This part closes the rear of a servo motor's stator and carries the shaft's rear bearing and a brake; 3,000 are needed a year. From its front face and the axis: a 146 mm spigot 7 mm long enters in front and another at the rear, coils reach 14 mm in at radii of 40 to 64 mm, their links 27 mm except over the brake's screws, and a steel bush 58.1 mm across and 19 mm long holds the bearing, which loads it with 785 N. Behind sits a brake of 110 mm with a 46 mm bore, three M6 screws on a 97 mm circle that reach 13 mm in, and 30 N m of torque; four M8 bolts at (-39.4, 80) and four M5 screws at (39.4, 80), repeated every 90 degrees, clamp the neighbours, M8 heads below the rear face. A dowel bush 8 mm across, round the M5 screw at (39.4, 80) only, enters the rear face by 5 mm and clocks the rear neighbour, and a wired 26 x 22 mm plug must pass.

The part needs two rooms with a wall between them, and true seats on both sides. Pressure die casting in A380 gives the thin walls and cored lobes. Registers, bush seat and brake pilot are then turned.

- **Web:** 4 mm thick, and 5 mm under the brake's pad. Its front lies 31 mm in, clear of the coil links.
- **Bearing hub:** it stands forward inside the ring of coils, so it adds no length. Its 68 mm outside leaves 5 mm of wall round the bush.
- **Brake screws:** the web is too thin for 13 mm of thread, so three bosses stand 10 mm out of its front and give 15 mm.
- **Bolt heads:** corner pockets 11.5 mm deep take the 8 mm heads.
- **Plug:** a curved window 28 mm wide and about 44 mm long lets it through. Its outer part stays open beside the brake for the leads.

The part in build123d (millimetres):

```python
"""Rear shield."""

import functools
import math
from build123d import *

LOBE_H, LOBE_W, FLANK_ANGLE, LOBE_R, VALLEY_R = 88, 88, 30, 8, 3  # a cross of four lobes
SHIELD_L = 64
SEAM = 0.6  # chamfer at the joints
WALL, WEB_T, VOID_R = 4, 4, 1.5
QUARTERS = (0, 90, 180, 270)
CORNER_X, CORNER_Y = round(LOBE_W / 2 - LOBE_R * math.tan(math.radians(FLANK_ANGLE)), 1), LOBE_H - LOBE_R
TIE_AT = (-CORNER_X, CORNER_Y)
CASE_SCREW_AT = (CORNER_X, CORNER_Y)
CLEAR = {4: 4.5, 5: 5.5, 6: 6.6, 8: 9}
TAP_DRILL = {4: 3.3, 5: 4.2, 6: 5, 8: 6.8, 10: 8.5}
DRILL_POINT = 140
LEAD_IN = 0.5  # on bores and spigots
FLANGE_D = 235
REAR_BUSH_D = 58
CORE_DRAFT = 2
CAST_R = 2
SPIGOT_D = 146
REGISTER_DEPTH = 7.5
DIE_STOCK, DIE_DRAFT, ROOM_DRAFT, DIE_R = 0.8, 0.6, 1, 0.8
SHIELD_GROW, HEAD_POCKET, HEAD_POCKET_DEPTH = 0.5, (-29, 72), 11.5
SHIELD_ROOM_D, SHIELD_RING_R, SHIELD_WEB, SHIELD_WEB_T = 144, 76.5, -31, 5
TIE_CORE_AT, TIE_CORE_D, TIE_FLOOR, POCKET_WALL = (-38.9, 79.5), 12.4, 5, 2.5
REAR_HUB_D = 68
REAR_HUB_TOP = -12
REAR_HOLE_D = 38
BRAKE_PAD_D, BRAKE_PILOT_D, BRAKE_PILOT_L, BRAKE_BOSS_D, BRAKE_BOSS_TOP, PAD_RISE = 112, 45.88, 3, 13, -21, 1
LEAD_WAY_R, LEAD_WAY_W, LEAD_WAY_FROM, LEAD_WAY_ARC, EDGING_T = 52.5, 28, 128, 18, 0.8  # the window in the web that the wired plug passes, and the thickness of its rubber edging
CASE_THREAD = 16.5
CASE_DRILL = 18
POCKET_WEB, RING_NOTCH_W, RING_NOTCH_OVER = 17, 9, 0.5  # the rear register is four arcs, so that no lump forms where it meets the bolt heads' pockets
POCKET_ANGLE = math.degrees(math.atan2(HEAD_POCKET[1] + LOBE_R, HEAD_POCKET[0] - LOBE_R))
DOWEL = (6.5, 8, 10)
DOWEL_DEPTH = 5
BRAKE_BORE = 46
BRAKE_PCD = 97
BRAKE_SCREWS = (90, 210, 330)


def turned(point, angle):
    """The point turned about the axis."""
    c, s = math.cos(math.radians(angle)), math.sin(math.radians(angle))
    return (point[0] * c - point[1] * s, point[0] * s + point[1] * c)


def polar(radius, angles):
    return [turned((radius, 0), a) for a in angles]


def pinwheel(point, angles=QUARTERS):
    return [turned(point, a) for a in angles]


def slope(length, angle):
    return length * math.tan(math.radians(angle))


def level(z):
    return Plane.XY.offset(z)


def corners(builder):
    """The vertices at which a sketch's outline has a kink."""
    found = []
    for wire in builder.wires():
        edges = wire.order_edges()
        for a, b in zip(edges, [*edges[1:], edges[0]]):
            if (a % 1).dot(b % 0) < 0.999:
                found.append(min(builder.vertices(), key=lambda v: (Vector(v) - a @ 1).length))
    return found


def half_section(points):
    """A section to revolve, from (diameter, z) or (diameter, z, corner radius)."""
    with BuildSketch() as s:
        Polygon(*[(p[0] / 2, p[1]) for p in points], align=None)
        for d, z, r in (p for p in points if len(p) == 3):
            fillet(s.vertices().sort_by_distance((d / 2, z, 0))[0], r)
    return Plane.XZ * s.sketch


def spin(points, mode=Mode.ADD):
    revolve(half_section(points), Axis.Z, mode=mode)


def discs(places, d):
    with BuildSketch() as s:
        with Locations(*places):
            Circle(d / 2)
    return s.sketch


def rounded(size, radius, at=(0, 0)):
    with BuildSketch() as s:
        with Locations(at):
            RectangleRounded(size[0], size[1], radius)
    return s.sketch


def pull(sketch, z0, z1, lean=0, mode=Mode.ADD):
    """Extrudes a sketch from z0 to z1; it narrows on the way by lean, the draft in degrees."""
    start = Plane((0, 0, z0), z_dir=(0, 0, z1 - z0))
    solids = [Solid.extrude(level(z0) * f, Vector(0, 0, z1 - z0)) for f in sketch.faces()]
    add([s.draft(s.faces() - s.faces().filter_by(Plane.XY), start, lean) for s in solids] if lean else solids, mode=mode)


def cut(sketch, z0, z1, lean=0):
    pull(sketch, z0, z1, lean, Mode.SUBTRACT)


def cored(sketch, z0, z1, lean=ROOM_DRAFT):
    """Die-cast pockets from z0 to their floor at z1, with draft and a rounded floor."""
    with BuildPart() as core:
        pull(sketch, z0, z1, lean)
        fillet(core.edges().filter_by_position(Axis.Z, z1 - 0.01, z1 + 0.01), DIE_R)
    return core.part


def drilled(places, d, z, depth):
    """Blind holes from the face at z, with the drill's point; a negative depth runs toward -z."""
    point = math.copysign(slope(d / 2, 90 - DRILL_POINT / 2), depth)
    hole = Solid.revolve(half_section([(0, z), (d, z), (d, z + depth), (0, z + depth + point)]).face(), 360, Axis.Z)
    with Locations(*places):
        add(hole, mode=Mode.SUBTRACT)


def tapped(places, size, z, thread, drill):
    drilled(places, TAP_DRILL[size], z, drill)
    cut(discs(places, size), z, z + thread)


@functools.cache
def outline(grow=0):
    """The body's section, offset outward by grow."""
    high, wide = LOBE_H + grow, LOBE_W / 2 + slope(grow, FLANK_ANGLE)
    valley = (wide + slope(high, FLANK_ANGLE)) / (1 + slope(1, FLANK_ANGLE))
    with BuildSketch() as s:
        Polygon(*[turned(p, a) for a in QUARTERS for p in ((high, -wide), (high, wide), (valley, valley))], align=None)
        fillet([v for v in s.vertices() if abs(abs(v.X) - abs(v.Y)) > 1], LOBE_R + grow)
        fillet([v for v in s.vertices() if abs(abs(v.X) - abs(v.Y)) < 0.01], VALLEY_R - grow)
    return s.sketch


@functools.cache
def voids(grow, ring_r, bosses, valley_web, boss_r=LOBE_R):
    """The hollows of the lobes, between the outer wall and the ring round the stator"""
    with BuildSketch() as s:
        add(outline(grow))
        Circle(ring_r, mode=Mode.SUBTRACT)
        for x, y in bosses:
            add(discs(pinwheel((x, y)), 2 * boss_r), mode=Mode.SUBTRACT)
            for a in QUARTERS[:2]:
                Rectangle(2 * math.hypot(x, y), WEB_T, rotation=a + math.degrees(math.atan2(y, x)), mode=Mode.SUBTRACT)
        for a in (45, 135) if valley_web else ():
            Rectangle(FLANGE_D, valley_web, rotation=a, mode=Mode.SUBTRACT)
    with BuildSketch() as kept:
        add([f for f in s.faces() if f.area > 100])
        fillet(corners(kept), VOID_R)
    return kept.sketch


def head_pockets(grow=0):
    """The corners in which the tie bolts' heads lie."""
    size = 40
    return [rounded((size, size), LOBE_R + grow, turned((HEAD_POCKET[0] + grow - size / 2, HEAD_POCKET[1] - grow + size / 2), a)) for a in QUARTERS]


def room(grow, solid):
    """The inside of the wall, less what is left solid"""
    with BuildSketch() as s:
        add(outline(grow))
        add(solid, mode=Mode.SUBTRACT)
        fillet(corners(s), 2)
    return s.sketch


def cells(inside, ring_r):
    """What is left of a room outside the ring that carries a spigot or a register; a web ties the ring to each bolt head's pocket"""
    with BuildSketch() as s:
        add(inside)
        Circle(ring_r, mode=Mode.SUBTRACT)
        for a in QUARTERS[:2]:
            Rectangle(FLANGE_D, POCKET_WEB, rotation=a + POCKET_ANGLE, mode=Mode.SUBTRACT)
        fillet(corners(s), VOID_R)
    return s.sketch


def ring_room(bore, ring_r):
    """The room inside that ring, with a notch at each web"""
    with BuildSketch() as s:
        Circle(bore / 2)
        for a in QUARTERS[:2]:
            RectangleRounded(2 * (ring_r + RING_NOTCH_OVER), RING_NOTCH_W, 2, rotation=a + POCKET_ANGLE)
        fillet(corners(s), VOID_R)
    return s.sketch


def lead_way(grow=0):
    """The window for the stator's leads and their plug"""
    with BuildSketch() as s:
        SlotArc(Edge.make_circle(LEAD_WAY_R, start_angle=LEAD_WAY_FROM, end_angle=LEAD_WAY_FROM + LEAD_WAY_ARC), LEAD_WAY_W + 2 * grow)
    return s.sketch


def outer_edges(part, z):
    """The outer rim of the part's level face at z."""
    return max((f for f in part.faces().filter_by(Plane.XY) if abs(f.center().Z - z) < 1e-3), key=lambda f: f.area).outer_wire().edges()


def register(z, way):
    """The bore that takes a spigot, from the joint face at z"""
    return [(SPIGOT_D + 2, z), (SPIGOT_D, z + way * 1.5), (SPIGOT_D, z + way * REGISTER_DEPTH), (SPIGOT_D - 8, z + way * REGISTER_DEPTH)]


SHIELD_BACK = SHIELD_WEB - SHIELD_WEB_T
BRAKE_SCREWS_AT = polar(BRAKE_PCD / 2, BRAKE_SCREWS)
REAR_SEAT = [(REAR_BUSH_D + 2 * LEAD_IN, REAR_HUB_TOP), (REAR_BUSH_D, REAR_HUB_TOP - LEAD_IN), (REAR_BUSH_D, SHIELD_WEB),
             (REAR_HOLE_D, SHIELD_WEB), (REAR_HOLE_D, SHIELD_BACK - BRAKE_PILOT_L - 1)]
BRAKE_PILOT = [(BRAKE_PILOT_D, SHIELD_BACK - BRAKE_PILOT_L), (BRAKE_PILOT_D, SHIELD_BACK)]


@functools.cache
def rear_shield_casting():
    stock, back, web_back = DIE_STOCK, -SHIELD_L - DIE_STOCK, SHIELD_BACK + PAD_RISE
    with BuildPart() as p:
        pull(outline(SHIELD_GROW), stock, -SHIELD_L, DIE_DRAFT)
        chamfer(outer_edges(p.part, -SHIELD_L), SEAM)
        pull(outline(-1), -SHIELD_L, back, 5)
        for pocket in head_pockets(slope(HEAD_POCKET_DEPTH, CORE_DRAFT)):
            cut(pocket, back, HEAD_POCKET_DEPTH - SHIELD_L, CORE_DRAFT)
        # Brake room and cored lobes behind the web, with the brake's pad and pilot
        lobes = cells(room(-WALL, [*head_pockets(POCKET_WALL), discs(pinwheel(CASE_SCREW_AT), 2 * LOBE_R - 3)]), SHIELD_RING_R)
        add([cored(ring_room(SHIELD_ROOM_D, SHIELD_RING_R), back, web_back), cored(lobes, back, web_back)], mode=Mode.SUBTRACT)
        spin([(0, web_back), (BRAKE_PAD_D + 1, web_back), (BRAKE_PAD_D, SHIELD_BACK - stock), (BRAKE_BORE + 2, SHIELD_BACK - stock),
              (BRAKE_BORE + 1.5, SHIELD_BACK - BRAKE_PILOT_L - stock), (0, SHIELD_BACK - BRAKE_PILOT_L - stock)])
        # Room for the coil heads round the bearing hub
        seat = REAR_BUSH_D - 1.2
        spin([(0, stock), (SHIELD_ROOM_D, stock), (SHIELD_ROOM_D - 1.2, SHIELD_WEB, CAST_R), (REAR_HUB_D + 1, SHIELD_WEB, CAST_R), (REAR_HUB_D, REAR_HUB_TOP + stock),
              (seat, REAR_HUB_TOP + stock), (seat - 0.8, SHIELD_WEB + stock), (REAR_HOLE_D - 1.2, SHIELD_WEB + stock), (REAR_HOLE_D - 1.8, SHIELD_BACK - 5), (0, SHIELD_BACK - 5)], Mode.SUBTRACT)
        pull(discs(BRAKE_SCREWS_AT, BRAKE_BOSS_D), SHIELD_WEB, BRAKE_BOSS_TOP, CORE_DRAFT)
        cut(discs(BRAKE_SCREWS_AT, 4.6), BRAKE_BOSS_TOP, SHIELD_BACK - stock, 1.5)
        cut(lead_way(EDGING_T + 1.5), SHIELD_BACK - stock, web_back, 3)
        cut(lead_way(), SHIELD_WEB, web_back, 3)
        # Cored lobes and screw holes
        add(cored(voids(SHIELD_GROW - WALL, SHIELD_RING_R, (TIE_CORE_AT, CASE_SCREW_AT), 0, TIE_CORE_D / 2 + 2.3), stock, SHIELD_WEB), mode=Mode.SUBTRACT)
        cut(discs(pinwheel(TIE_CORE_AT), TIE_CORE_D), stock, HEAD_POCKET_DEPTH + TIE_FLOOR - SHIELD_L, ROOM_DRAFT)
        cut(discs(pinwheel(CASE_SCREW_AT), 11), stock, CASE_DRILL + 2 - SHIELD_L, ROOM_DRAFT)
        cut(discs(pinwheel(CASE_SCREW_AT), 4), back, 12 - SHIELD_L, 1.5)
    return p.part


with BuildPart() as p:
    add(rear_shield_casting())
    # Joint faces, registers, the bush's seat, brake pilot and threads
    spin([(FLANGE_D, 2), (FLANGE_D, 0), *register(0, -1), (SPIGOT_D - 8, 2)], Mode.SUBTRACT)
    spin([(0, 0), (REAR_HUB_D + 4, 0), (REAR_HUB_D + 4, REAR_HUB_TOP), *REAR_SEAT, (0, REAR_SEAT[-1][1])], Mode.SUBTRACT)
    spin([(0, -SHIELD_L), (0, BRAKE_PILOT[0][1]), *BRAKE_PILOT, (BRAKE_PAD_D + 2, SHIELD_BACK), (BRAKE_PAD_D + 2, -SHIELD_L)], Mode.SUBTRACT)
    spin([(FLANGE_D, -SHIELD_L - 2), (FLANGE_D, -SHIELD_L), *register(-SHIELD_L, 1), (SPIGOT_D - 8, -SHIELD_L - 2)], Mode.SUBTRACT)
    cut(discs(pinwheel(TIE_AT), CLEAR[8]), 0, -SHIELD_L)
    cut(discs(BRAKE_SCREWS_AT, 6), BRAKE_BOSS_TOP, SHIELD_BACK)
    tapped(pinwheel(CASE_SCREW_AT), 5, -SHIELD_L, CASE_THREAD, CASE_DRILL)
    cut(discs([CASE_SCREW_AT], DOWEL[1]), -SHIELD_L, DOWEL_DEPTH - SHIELD_L)

result = p.part
```
